Design the liquid-carrying body of an air-operated shut-off valve for pure isopropanol and PGMEA. Heights are from its mounting face, in mm.

- **Pipes:** a G3/4 connector on each of two opposite sides, axis at 28, faces 62 apart. Its 35 mm collar seals on a flat face.
- **Poppet:** 21 across, closes downward at 50, lifts 4. Its 14 mm tip enters the seat.
- **Diaphragm:** rim 52 across, wet side at 62, clamped outside a 42 circle. The clamping part lands on the body at 68.
- **Bonnet:** female M60 x 2, 80 outside, reaching down to 57.
- **Mounting:** two M5 threads at opposite corners of a 64 square. Flow runs left to right at some places, front to back at others.

The spring shuts with 515 N. At 6.9 bar the liquid lifts the bonnet with 0.69 × 1,385 = 956 N. Downstream bore is 9.5. We need 360 a year; tooling for the whole product is limited to $25,000.

PTFE resists both solvents and sheds next to nothing into them. A mould would take too much of the tooling money for 360 a year, so each body is milled from a block. Thread, rim and well are turned in one chucking, which keeps them true to each other.

- **Seat:** a 15 mm hole with a 2 mm land. The spring presses it with 515 N / 107 mm² = 4.8 MPa. It stands 4 mm above the well's floor, so liquid spills over all round.
- **Outlet:** two 9.5 mm holes drop from the well into the outlet port. Together they give 142 mm², twice the downstream bore, and leave 3 mm of wall beside the seat's hole.
- **Rim:** a ledge at 62 and a top at 68. The clamping part lands on the top, so the depth sets the diaphragm's squeeze.
- **Block:** 62 square with 13 mm corners. These leave 36 mm flats for the 35 mm collars and clear the screw heads.
- **Base:** four holes, so either flow direction fits the same pair of threads.

The model, in OpenSCAD:

```openscad
// Valve body.

$fn = 96;
eps = 0.01;

PORT_D = 26.44;
PORT_PITCH = 1.814;
PORT_DEPTH = 13;
VALVE_BASE = 76;
VALVE_BASE_T = 8;
VALVE_W = 62;
VALVE_CORNER = 13;
VALVE_AXIS = 28;
VALVE_SCREWS = [[-32, -32], [32, 32]];
VALVE_OUTLETS = [[14.2, -5.6], [14.2, 5.6]];
SEAT_Z = 50;
SEAT_D = 15;
SEAT_LAND = 19;
WELL_Z = 46;
WELL_D = 42;
WAY_Z = 20;
WAY_D = 14;
RIM_Z = 62;
RIM_D = 52;
BODY_TOP = 68;
BONNET_THREAD = 60;
BONNET_CHAMFER = 1.4;
OUTLET_D = 9.5;

// A blind thread, drilled two pitches deeper.
module tapped(d, depth, pitch) {
    translate([0, 0, -eps]) {
        cylinder(d = d, h = depth + eps);
        cylinder(d = round((d - pitch) * 10) / 10, h = depth + 2 * pitch + eps);
    }
}

module pipe_port() {  // G3/4
    translate([VALVE_W / 2, 0, VALVE_AXIS])
        rotate([0, -90, 0])
            tapped(PORT_D, PORT_DEPTH, PORT_PITCH);
}

// Upright holes from z downward.
module holes(d, places, z, depth) {
    for (p = places)
        translate([p[0], p[1], z - depth])
            cylinder(d = d, h = depth + eps);
}

module pad(w, h, r) {
    linear_extrude(h)
        offset(r = r)
            square(w - 2 * r, center = true);
}

module bonnet_ring() {
    rotate_extrude()
        polygon([
            [WELL_D / 2, WELL_Z - eps],
            [BONNET_THREAD / 2, WELL_Z - eps],
            [BONNET_THREAD / 2, BODY_TOP - BONNET_CHAMFER],
            [BONNET_THREAD / 2 - BONNET_CHAMFER, BODY_TOP],
            [RIM_D / 2 + 0.1, BODY_TOP],
            [RIM_D / 2 + 0.1, RIM_Z],
            [WELL_D / 2, RIM_Z]
        ]);
}

difference() {
    union() {
        pad(VALVE_BASE, VALVE_BASE_T, 6);
        pad(VALVE_W, WELL_Z, VALVE_CORNER);
        bonnet_ring();
        translate([0, 0, WELL_Z - eps])
            cylinder(d = SEAT_LAND, h = SEAT_Z - WELL_Z + eps);
    }
    pipe_port();
    mirror([1, 0, 0]) pipe_port();
    translate([0, 0, VALVE_AXIS])
        rotate([0, -90, 0])
            cylinder(d = WAY_D, h = VALVE_W / 2);
    holes(SEAT_D, [[0, 0]], SEAT_Z, SEAT_Z - WAY_Z);
    holes(OUTLET_D, VALVE_OUTLETS, WELL_Z, WELL_Z - VALVE_AXIS + 4);
    for (side = [0, 1])
        mirror([side, 0, 0])
            holes(5.5, VALVE_SCREWS, VALVE_BASE_T, VALVE_BASE_T + eps);
}
```
